Children change the cells of this classroom robot without tools, so its box stays in place while a 58 x 31.6 x 29.6 mm cell holder comes out sideways. Measured from the deck below the axle's middle (x left, y rearward), undercut rails run from y = 42 to 72, 81.4 mm apart at the deck and 77.8 at 2 mm height; an M3 screw rises at (−30.8, 52); and the open-backed body ends at y = 37 with its roof's underside 31.4 mm up. A 12.2 mm buzzer in that body, centred at y = 28 and 24.6 mm up, with its back at x = −30.1 and plugs up to 25.9 mm, must not back out. Above lies a controller board 53.4 mm wide and 1.6 thick, centred at x = −7.7, 36.6 mm up, ending at y = 57.1, whose USB plug may be lifted with 10 N. The box also holds a rocker switch (13.5 x 8.5 mm opening, 0.8 to 2 mm panel), sees 20 N upward at a top corner, and is made 200 times a year.

Tool-free cell changes call for a latch that bends often. The box is printed in PLA on its rear wall, so the latch lies along the layers. It is 30 mm long and 1.6 mm thick; clearing its 2 mm barb strains it by 1.5 × 1.6 × 2 / 30² = 0.5%. A thumb pushes the holder out through a 20 x 14 mm window.

Walls of 1.6 mm suit the switch's snaps. The floor's edges form a dovetail for the rails, and one captive nut takes the screw. Two lugs reach 8 and 5 mm under the body's roof and hold the top down; the longer one passes above the buzzer's plugs and blocks its way out.

On top, two grooved ribs overlap the controller's rear corners by 1.5 mm and take the pull on the USB plug. Slits for a cable tie and a slot for the leads lie beside them.

CAD program (build123d, mm):

```python
"""Battery box. It stays on the robot; the cell holder slides out of its left end. Origin on the deck, under the axle's middle."""

from build123d import *

ON = (Align.CENTER, Align.CENTER, Align.MIN)
SIDES = (1, -1)  # left, right
PUSH = 0.2  # play a side where printed pieces are pushed together
SLIDE = 0.3  # play a side where a bought part slides into a printed one
LEAD_IN = 0.4  # chamfer at mouths and on the print bed
CATCH_GAP = 0.6  # slit round a catch
RIB_R = 0.6  # crush ribs and retaining bumps
SCREW_L = 10
TIP_ROOM = 0.8
SCREW_HOLE = 3.4
NUT_SLOT_W, NUT_SLOT_H = 5.7, 2.6
NUT_SLOT_PAST = 3.5  # from the screw's axis to the slot's blind end
NUT_FLOOR = 3  # plastic between the base and a nut above it
NUT_BUMP, NUT_BUMP_AT = 0.25, 2.4  # two bumps narrow a slot behind its nut: how far they stand out, and lie from the screw
PCB = 1.6
WIRE_D = 1.3
BASE_Z = 24
BASE_T = 2.4
DECK_Z = BASE_Z + BASE_T
SKID_PAD_T = 1.6
BODY_X = 38.2
BODY_H = 34.2
BODY_REAR = 37
ROOF_T = 2.8
ROOF_Z = DECK_Z + BODY_H
BUZZER_CHEEK = 1.6
UNO_X, UNO_Y = -7.7, -9  # the middle of the controller's width, and its two front holes, from which UNO_REAR counts
UNO_W = 53.4
UNO_REAR = 66.1
UNO_TAILS = 2.4
UNO_Z = ROOF_Z + UNO_TAILS
HOLDER = (58, 31.6, 29.6)
BOX_T = 1.6  # the switch snaps into panels of 0.8 to 2
BOX_FLOOR, BOX_FLANGE = 2.2, 1.8
BOX_NOSE, BOX_LIP = 3, 2.4  # two sloping lips guide the holder past the body's rear
BOX_FRONT = BODY_REAR + PUSH
BOX_DEPTH, BOX_ROOM_H = HOLDER[1] + 2 * SLIDE, HOLDER[2] + 2 * SLIDE
BOX_REAR, BOX_H = BOX_FRONT + BOX_NOSE + BOX_DEPTH + BOX_T, BOX_FLOOR + BOX_ROOM_H + BOX_T
HOLDER_X, HOLDER_H = BODY_X - BOX_T - SLIDE - HOLDER[0] / 2, BOX_FLOOR + HOLDER[2] / 2
BAY_X, BOX_SCREW_Y, BOX_BOSS_H, STOP_RIB = -30.8, 52, 8.4, (1.6, 3)
LATCH_L, LATCH_W, LATCH_BARB, LATCH_LAND, LATCH_RAMP = 30, 9, 2, 1, 4
THUMB_X, THUMB_WINDOW = -8, (20, 14, 5)
CLIP_L, CLIP_REACH, CLIP_WALL = 10, 1.5, 2.4  # grooves for the controller's rear corners
TIE_X, TIE_Y, LEAD_SLOT_Y, LEAD_SLOT = -29, 61, 67.5, (5, 7, 1.5)
SWITCH_CUT = (13.5, 8.5)
BUZZER_L = 6.5
BUZZER_BACK = BUZZER_CHEEK + BUZZER_L - BODY_X
RIGHT_LUG, LEFT_LUG, LEFT_LUG_X = (29, 26.6, 38.8), (32, 28.8, 37.6), (8, 33)  # nose's y, underside's height, heel's y
TIE_LOOP = (4, BOX_T + WIRE_D)
TIE_W = 2.5
TIE_T = 1


def block(x, y, z, mode=Mode.ADD):
    """A box between the limits x, y and z, in the part being built."""
    with Locations((sum(x) / 2, sum(y) / 2, sum(z) / 2)):
        Box(abs(x[1] - x[0]), abs(y[1] - y[0]), abs(z[1] - z[0]), mode=mode)


def both_sides(half):
    """The outline that its right half and that half's mirror image make, counter-clockwise."""
    return [*half, *[(-x, y) for x, y in reversed(half)]]


def nut_bumps(at, height):
    """Two bumps that keep a nut in a slot whose mouth lies toward the -x of at, in the part being built."""
    with Locations(at):
        with Locations(*[(-NUT_BUMP_AT, s * (NUT_SLOT_W / 2 - NUT_BUMP + RIB_R)) for s in SIDES]):
            Cylinder(RIB_R, height, align=ON)


inside, front, rear, top = BODY_X - BOX_T, BOX_FRONT + BOX_T, BOX_REAR - BOX_T, BOX_H - BOX_T
stop_x, latch_x = HOLDER_X - HOLDER[0] / 2 - SLIDE, HOLDER_X + HOLDER[0] / 2 + SLIDE
with BuildPart() as box:
    # the floor's edges are a dovetail for the base's rails
    with BuildSketch(Plane.XZ.offset(-BOX_FRONT)) as section:
        Polygon(*both_sides([(BODY_X + BOX_FLANGE, 0), (BODY_X + BOX_FLANGE, BOX_FLOOR - BOX_FLANGE), (BODY_X, BOX_FLOOR), (BODY_X, BOX_H)]), align=None)
        chamfer(section.vertices().group_by(Axis.Y)[-1], LEAD_IN)
    extrude(amount=BOX_FRONT - BOX_REAR)
    chamfer(box.faces().sort_by(Axis.Y)[-1].edges().filter_by(Axis.X), LEAD_IN)
    # room for the holder, open to the left, and bay for the switch and the leads' slack; the body closes the front of both
    with BuildSketch(Plane.YZ.offset(stop_x)) as room:
        with Locations((front, BOX_FLOOR)):
            Rectangle(rear - front, BOX_ROOM_H, align=Align.MIN)
        chamfer(room.vertices().group_by(Axis.X)[0], BOX_LIP)
        with Locations((BOX_FRONT, BOX_FLOOR + BOX_LIP)):
            Rectangle(BOX_T, BOX_ROOM_H - 2 * BOX_LIP, align=Align.MIN)
    extrude(amount=BODY_X - stop_x, mode=Mode.SUBTRACT)
    chamfer([e for e in box.edges().filter_by(Axis.Y) if e.center().X > BODY_X - 0.1 and abs(e.center().Z - top) < 0.1], LEAD_IN)
    block((-inside, stop_x), (BOX_FRONT, rear), (BOX_FLOOR, top), Mode.SUBTRACT)
    for z in (BOX_FLOOR, top - STOP_RIB[1]):
        block((stop_x - STOP_RIB[0], stop_x), (BOX_FRONT, rear), (z, z + STOP_RIB[1]))
    # rear wall: switch opening, a window for the thumb that pushes the holder out, and the latch that keeps it in
    with BuildSketch(Plane.XZ.offset(-BOX_REAR)):
        with Locations((BAY_X, HOLDER_H)):
            Rectangle(SWITCH_CUT[1], SWITCH_CUT[0] + 0.2)
        with Locations((THUMB_X, HOLDER_H)):
            RectangleRounded(*THUMB_WINDOW)
        with Locations(*[(latch_x, HOLDER_H + s * (LATCH_W + CATCH_GAP) / 2) for s in SIDES]):
            SlotOverall(2 * LATCH_L, CATCH_GAP)
    extrude(amount=BOX_T, mode=Mode.SUBTRACT)
    tip = latch_x + LATCH_LAND + LATCH_RAMP
    with BuildSketch(Plane.XY.offset(HOLDER_H)):
        Polygon((latch_x, BOX_REAR), (latch_x, rear - LATCH_BARB), (latch_x + LATCH_LAND, rear - LATCH_BARB), (tip, rear), (tip, BOX_REAR), align=None)
    extrude(amount=LATCH_W / 2, both=True)
    # boss for the nut, which is pushed in from outside, past two bumps
    boss_front, boss_rear = BOX_SCREW_Y - NUT_SLOT_W / 2 - BOX_T, BOX_SCREW_Y + NUT_SLOT_W / 2 + BOX_T
    with BuildSketch(Plane.YZ.offset(-inside)):
        Polygon((boss_front, BOX_FLOOR), (boss_rear + BOX_BOSS_H - BOX_FLOOR, BOX_FLOOR), (boss_rear, BOX_BOSS_H), (boss_front, BOX_BOSS_H), align=None)
    extrude(amount=inside + BAY_X + NUT_SLOT_PAST + BOX_T)
    block((-BODY_X, BAY_X + NUT_SLOT_PAST), (BOX_SCREW_Y - NUT_SLOT_W / 2, BOX_SCREW_Y + NUT_SLOT_W / 2), (NUT_FLOOR, NUT_FLOOR + NUT_SLOT_H), Mode.SUBTRACT)
    nut_bumps(Pos(BAY_X, BOX_SCREW_Y, NUT_FLOOR), NUT_SLOT_H)
    with Locations((BAY_X, BOX_SCREW_Y)):
        Cylinder(SCREW_HOLE / 2, SCREW_L - SKID_PAD_T - BASE_T + TIP_ROOM, align=ON, mode=Mode.SUBTRACT)
    # two lugs reach under the body's roof and hold the top down; the right one stands behind the buzzer, above its plugs
    lug_top = BODY_H - ROOF_T - PUSH
    for (start, stop), nose, low, heel in (((BUZZER_BACK + LEAD_IN, stop_x), *RIGHT_LUG), (LEFT_LUG_X, *LEFT_LUG)):
        with BuildSketch(Plane.YZ.offset(start)):
            Polygon((nose, low), (heel, low), (heel + top - low, top), (BOX_FRONT, top), (BOX_FRONT, lug_top), (nose + 1, lug_top), (nose, lug_top - 1), align=None)
        extrude(amount=stop - start)
    # two grooved ribs carry the controller's rear corners, and hold them against a pull on the USB plug or the shield
    edge, seat = UNO_Y + UNO_REAR, UNO_Z - DECK_Z
    mouth, end, roof = edge - CLIP_L, edge + SLIDE, seat + PCB + PUSH
    for s in SIDES:
        inner, wall = UNO_X + s * (UNO_W / 2 - CLIP_REACH), UNO_X + s * (UNO_W / 2 + PUSH)
        with BuildSketch(Plane.YZ.offset(inner)):
            Polygon((mouth, BOX_H), (rear, BOX_H), (end + CLIP_WALL, roof + CLIP_WALL), (mouth, roof + CLIP_WALL), align=None)
        extrude(amount=wall - inner + s * CLIP_WALL)
        with BuildSketch(Plane.YZ.offset(inner)):
            Polygon((mouth, seat - LEAD_IN), (mouth + 1, seat), (end, seat), (end, roof), (mouth + 1, roof), (mouth, roof + LEAD_IN), align=None)
        extrude(amount=wall - inner, mode=Mode.SUBTRACT)
    # top: two slits for the tie, and at the rear the slot for the leads, above and clear of the rocker
    with BuildSketch(Plane.XY.offset(top)):
        with Locations(*[(TIE_X + s * (TIE_LOOP[0] + TIE_T + SLIDE) / 2, TIE_Y) for s in SIDES]):
            Rectangle(TIE_T + SLIDE, TIE_W + 2 * SLIDE)
        with Locations((TIE_X, LEAD_SLOT_Y)):
            RectangleRounded(*LEAD_SLOT)
    extrude(amount=BOX_T, mode=Mode.SUBTRACT)

result = box.part
```
